- Yearly need: 200,000.
- Covers the processor and its memory on a drone's main board, so that their noise stays out of the radio beside them.
- Datum: the face of the board, and the middle of a square ground track on it, 12.3 mm on its centreline.
- Soldered to that track in the same reflow as the chips; hot air must reach the joints inside.
- Clear height inside: at least 1.7 mm.
- Room: 15 x 15 mm in plan, and at least 2.9 mm from the board to the body's floor.
- The chips give off heat in flight.
- Every gram counts; the cover carries no load.

Solder, low weight and the yearly number all point to thin sheet from a progressive die. Nickel silver takes solder without plating, and 0.3 mm is enough for a cover that carries nothing.

The lid and its four folded flanges make a can of 12.6 mm square outside. The middle of each flange is then 12.6 − 0.3 = 12.3 mm from the one opposite, right on the ground track. It stands 2.2 mm high, which gives 1.9 mm inside and leaves at least 0.7 mm to the body's floor.

The bends have an inner radius of 0.3 mm, equal to the sheet. The flanges stop short of the corners, so each folds freely and no corner has to be drawn. Four vents of 1.5 mm let hot air in at reflow and warmth out in flight. Two opposite flanges have a gap of 2.6 mm, where the strip's carrier holds the part until the last station.

The part in FreeCAD (millimetres):

```python
"""Shield."""

import math
import FreeCAD as App
import Part
from FreeCAD import Vector

SHIELD_W = 12.6
SHIELD_H = 2.2
SHIELD_T = 0.3
SHIELD_VENTS, SHIELD_VENT_D, SHIELD_NOTCH = [(-3, -3), (3, -3), (3, 3), (-3, 3)], 1.5, 2.6


def make_shield():
    """Four flanges folded from the lid, which lies on z = 0."""
    flat = SHIELD_W / 2 - 2 * SHIELD_T
    origin, z_axis = Vector(0, 0, 0), Vector(0, 0, 1)
    lid = Part.makeBox(2 * flat, 2 * flat, SHIELD_T, Vector(-flat, -flat, 0))

    y = -(flat - SHIELD_T)
    bend = Vector(flat, y, 2 * SHIELD_T)
    middle = Vector(math.sqrt(0.5), 0, -math.sqrt(0.5))
    outer_start = Vector(flat, y, 0)
    outer_end = Vector(SHIELD_W / 2, y, 2 * SHIELD_T)
    outer_top = Vector(SHIELD_W / 2, y, SHIELD_H)
    inner_top = Vector(SHIELD_W / 2 - SHIELD_T, y, SHIELD_H)
    inner_end = Vector(SHIELD_W / 2 - SHIELD_T, y, 2 * SHIELD_T)
    inner_start = Vector(flat, y, SHIELD_T)
    profile = Part.Wire([
        Part.Arc(outer_start, bend + middle * (2 * SHIELD_T), outer_end).toShape(),
        Part.LineSegment(outer_end, outer_top).toShape(),
        Part.LineSegment(outer_top, inner_top).toShape(),
        Part.LineSegment(inner_top, inner_end).toShape(),
        Part.Arc(inner_end, bend + middle * SHIELD_T, inner_start).toShape(),
        Part.LineSegment(inner_start, outer_start).toShape(),
    ])
    flange = Part.Face(profile).extrude(Vector(0, 2 * (flat - SHIELD_T), 0))
    flanges = [flange.rotated(origin, z_axis, angle) for angle in (0, 90, 180, 270)]
    shield = lid.multiFuse(flanges).removeSplitter()

    # where the strip's carrier held it
    notch = Part.makeBox(1, SHIELD_NOTCH, SHIELD_H, Vector(flat, -SHIELD_NOTCH / 2, 0))
    cutters = [notch, notch.rotated(origin, z_axis, 180)]
    for vent_x, vent_y in SHIELD_VENTS:
        cutters.append(Part.makeCylinder(SHIELD_VENT_D / 2, SHIELD_H, Vector(vent_x, vent_y, -SHIELD_T)))
    return shield.cut(cutters).removeSplitter()


result = make_shield()
Part.show(result)
```
